- Snap-on cover for a live fuse on a base that measures 51.5 x 27.5 mm at its foot and 0.2 mm less at its deck. It stays tied to the base when off.
- Datum: deck centre, x lengthwise, z up.
- Base ledges: undersides at z -3.2, edges at y ±11.6, reached through openings at x ±3.7 to ±8.7 and |y| from 9.9 mm.
- Base guard walls stand inside the cover up to z 6, at |y| 8.1 to 9.1 and x within ±9.8, with gussets out to |y| 9.9 at x ±5.8. Returns at their ends, x ±8.8 to ±9.8, reach |y| 12.3 at the deck and 10.9 at the top; they place the cover lengthwise.
- Tie point: a 1.8 mm slot in the +x end at y 7.4. At its back is an eye 1.6 mm wide, from z -7.5 to -4.
- Studs at x ±15 reach z 13.5; nuts, 9.2 mm over corners, reach z 12.5. The cover must lift clear.
- A lug leaves each end: 13 mm wide from z 3.3 to 6.3, with a 10 mm barrel up to z 13.3.
- Clear pane 20.2 x 12 x 1 mm, flush on top. Its end clips are 7.4 mm wide, with barbs 4.2 mm below its underside and a 4.9 mm gap mid-barb.
- Top below z 18. Pull-off 10 to 40 N, 50 openings, UL 94 V-0. 200,000 a year.

Hooks and tie must bend, so the cover is unfilled flame-retardant PA6, injection moulded and conditioned in moisture.

Four hooks overlap the ledges by 0.6 mm. Their holding faces slope 75 degrees to the pull. That slope alone lets go only while friction stays below 1/tan 75° = 0.27, which nylon on nylon often exceeds, so a straight pull may jam where a squeeze of the sides frees them. The force is to be tested; if it passes 40 N, the slope must be eased towards 45 degrees and tested again. A channel in the side above each hook lets mould steel reach that face without a slide.

The tie is a strap 28 mm long and 0.75 mm thick, moulded straight out from the rim and bent at fitting. Its 7 mm crossbar cannot pass back through the eye unless turned end on. With 4.5 mm lost in bends, the rim lifts to z 19.5 and the 4.8 mm hooks clear the studs by 1.2 mm. Shut, the strap loops at about R4 and 9% strain, so its life also needs testing.

End openings are 13.5 mm wide just above their flared rim and 13.4 mm high, 0.1 mm above the barrel. Two ribs under the roof hold the pane's clips and arch over the nuts.

The part in build123d (millimetres):

```python
"""Cover. The strap is moulded straight, and bent when it is threaded into the base.

The rim is at z 0, on the deck when shut. LEDGE_Z, STRAP_WAY and PIVOT count z from the base's foot, 9.5 lower.
"""

from math import cos, radians, sin, tan
from build123d import *

LENGTH, WIDTH, CORNER = 51.5, 27.5, 1.2
WALL, THIN = 1.0, 0.85
DRAFT, PLAY = 0.6, 0.1
LEAD_W, LEAD_H = 0.5, 0.9  # chamfers that find the way for the cover
BASE_H = 9.5
LEDGE_Y = 11.6
LEDGE_Z = 6.3
SLOT_Y = 7.4
COVER_H, COVER_DRAFT, BEVEL = 15.5, 1.5, 1.9
ROOF = 1.6
OPENING_W, OPENING_H = 13.5, 13.4
HOOK_X, CHANNEL_W, CHANNEL_Y, CHANNEL_DRAFT = 5.8, 3.6, 11.4, 1.8
HOOK_W, HOOK_L, BARB = 2.4, 4.8, 0.75
HOLD = 75  # slope of the barbs' holding faces to the pull
HOOK_Y = CHANNEL_Y + PLAY / 2
BARB_Z = BASE_H - LEDGE_Z + PLAY + (HOOK_Y + BARB - LEDGE_Y) / tan(radians(HOLD))
STRAP_Y, STRAP_W, SPUR_AT, SPUR_L = 8.8, 1.2, 2.5, 3
STRAP_L, STRAP_T, BAR_L, BAR_W, BAR_T = 28, 0.75, 7, 1.4, 0.9  # long and thin, to loop outside the shut cover; a crossbar ends it
STRAP_WAY = [(24.6, 7, 10.5), (23.5, 7.4, 4.5), (19.1, 7.4, 1.8), (14, 8, 0.9), (5, 8.5, 1.2)]  # down the slot, through the eye, under the base's deck
PANE_L, PANE_W, PANE_R, PANE_T, PANE_BEVEL = 20.2, 12, 2.2, 1, 0.5
PANE_LEDGE, CLIP_W = 0.6, 7.4
CLIP_CATCH = 4.2
CLIP_ROOM = 0.2  # past the barbs, with the pane on its ledge
KEEPER_T, ARCH_W, ARCH = 0.9, 5.7, 1  # ribs under the roof that the clips catch on, arched over the nuts
SWING, TILT, PIVOT = 171, 12, Vector(26.2, SLOT_Y, 0.5)
LEAN = radians(TILT / 2)
ABOUT = Vector(sin(LEAN), -sin(LEAN) / tan(radians(SWING / 2)), cos(LEAN))  # the axis of the swing
SWUNG = Pos(PIVOT) * Location((0, 0, 0), ABOUT, SWING) * Pos(-PIVOT)
RISE = -(SWUNG * Pos(PLAY - HOOK_X - HOOK_W / 2, 0, BASE_H - HOOK_L)).position.Z / cos(radians(TILT))  # open, above shut
OPEN = SWUNG * Pos(0, 0, BASE_H + RISE)
SIDE = WIDTH / 2
STRAP_ROOT = Vector(LENGTH / 2 + WALL / 2, STRAP_Y, STRAP_T / 2)


def slab(outline, x, thick, foot=0.0, angle=0.0):
    """A plate with the outline (y, z) across x. Its sides draw in by the angle above the height foot."""
    with BuildPart() as plate:
        with BuildSketch(Plane.YZ.offset(x)):
            Polygon(*outline, align=None)
        extrude(amount=thick / 2, both=True)
        if angle:
            draft(faces().filter_by(Axis.X), Plane.XY.offset(foot), angle)
    return plate.part


def four(part):
    """A feature and its mirror images about both centre planes."""
    pair = [part, part.mirror(Plane.YZ)]
    return pair + [one.mirror(Plane.XZ) for one in pair]


def hood(inset=0.0, height=COVER_H, bevel=BEVEL):
    """The cover's drafted, bevelled box."""
    lean = (height - bevel) * tan(radians(COVER_DRAFT))
    with BuildPart() as box:
        for z, step in ((0, inset), (height - bevel, inset + lean), (height, inset + lean + bevel)):
            with BuildSketch(Plane.XY.offset(z)):
                RectangleRounded(LENGTH - 2 * step, WIDTH - 2 * step, CORNER - inset / 2)
        loft(ruled=True)
    return box.part


def bent_strap_line():
    """The strap's way as it lies threaded into the base. Its slack draws out into a loop when the cover is shut."""
    way = [Plane(OPEN).to_local_coords(Vector(point)) for point in STRAP_WAY]
    return Edge.make_spline([STRAP_ROOT, *way], tangents=[Vector(1, 0, 0), (way[-1] - way[-2]).normalized()], scale=False).trim_to_length(0, STRAP_L)


def strap(line):
    """The strap along a line, with its thickened root, a stop spur and the crossbar."""
    def across(at):
        ahead = line % (at / STRAP_L)
        return Plane(line @ (at / STRAP_L), x_dir=Vector(0, 1, 0) - ahead * ahead.Y, z_dir=ahead)

    with BuildPart() as band:
        for at in range(0, STRAP_L + 1, 2):
            with BuildSketch(across(at)):
                Rectangle(STRAP_W, STRAP_T)
        loft()
        with BuildSketch(Plane.XZ.offset(-STRAP_Y)), Locations((STRAP_ROOT.X, 0)):
            Polygon((0, 0), (0, STRAP_T), (-WALL, 2 * STRAP_T), (-WALL, 0), align=None)
        extrude(amount=STRAP_W / 2, both=True)
        with BuildSketch(across(SPUR_AT)):
            Rectangle(SPUR_L, BAR_T, align=(Align.MAX, Align.CENTER))
        extrude(amount=THIN / 2, both=True)
        with BuildSketch(across(STRAP_L)):
            Rectangle(BAR_L, BAR_T)
        extrude(amount=BAR_W / 2, both=True)
    return band.part


straight = False

with BuildPart() as cover:
    add(hood())
    with BuildPart(mode=Mode.SUBTRACT):
        add(hood(WALL, COVER_H - ROOF, BEVEL - WALL))
        with BuildPart(mode=Mode.SUBTRACT):
            with BuildSketch(), GridLocations(2 * HOOK_X, WIDTH, 2, 2):
                Rectangle(CHANNEL_W + 2 * THIN, 2 * (SIDE - CHANNEL_Y + THIN))
            extrude(amount=COVER_H, taper=-CHANNEL_DRAFT)
            chamfer(edges().group_by(Axis.Z)[0].filter_by(Axis.Y), THIN / 2)

    # Channels, whose floors run on below the rim as hooks: 30 degrees to go on; a squeeze of the sides frees them, a straight pull only while friction is low
    with BuildSketch(), GridLocations(2 * HOOK_X, WIDTH, 2, 2):
        Rectangle(CHANNEL_W, 2 * (SIDE - CHANNEL_Y))
    extrude(amount=COVER_H, taper=-CHANNEL_DRAFT, mode=Mode.SUBTRACT)
    back, throat = CHANNEL_Y - THIN, BARB / tan(radians(HOLD)) - BARB_Z
    hook = [(back, 0), (CHANNEL_Y, 0), (HOOK_Y, throat), (HOOK_Y + BARB, -BARB_Z), (HOOK_Y, -HOOK_L), (back + PLAY, -HOOK_L)]
    add(four(slab(hook, HOOK_X, HOOK_W, 0, -COVER_DRAFT)))

    # Cable openings, flared at the rim
    jamb = [(OPENING_W / 2 + LEAD_W, 0), (OPENING_W / 2, LEAD_H), (OPENING_W / 2 - OPENING_H * tan(radians(COVER_DRAFT)), OPENING_H)]
    add([slab(jamb + [(-y, z) for y, z in jamb[::-1]], side * LENGTH / 2, 6 * WALL) for side in (-1, 1)], mode=Mode.SUBTRACT)

    # Rebate for the window, its ledge cut away at the clips
    with BuildSketch(Plane.XY.offset(COVER_H)):
        RectangleRounded(PANE_L + 2 * PLAY, PANE_W + 2 * PLAY, PANE_R + PLAY)
    extrude(amount=-PANE_T, mode=Mode.SUBTRACT)
    chamfer(faces().sort_by(Axis.Z)[-1].inner_wires()[0].edges(), PANE_BEVEL)
    with BuildSketch(Plane.XY.offset(COVER_H - PANE_T)):
        RectangleRounded(PANE_L - 2 * PANE_LEDGE, PANE_W - 2 * PANE_LEDGE, PANE_R - PANE_LEDGE)
        Rectangle(PANE_L + 2 * PLAY, CLIP_W + 2 * PLAY)
    extrude(amount=PANE_T - ROOF, mode=Mode.SUBTRACT)

    # A rib at each end of the window keeps its clip, and stiffens the roof so that the hooks hold
    ceiling, foot, wall = COVER_H - ROOF, COVER_H - PANE_T - CLIP_CATCH + CLIP_ROOM, SIDE - WALL
    half = [(ARCH_W / 2, ceiling - ARCH), (ARCH_W / 2, foot), (wall, foot), (wall, ceiling)]
    add([slab(half + [(-y, z) for y, z in half[::-1]], side * (PANE_L / 2 + PLAY + KEEPER_T / 2), KEEPER_T, ceiling, -DRAFT) for side in (-1, 1)])
    add(strap(Edge.make_line(STRAP_ROOT, STRAP_ROOT + (STRAP_L, 0, 0)) if straight else bent_strap_line()))

result = cover.part
```
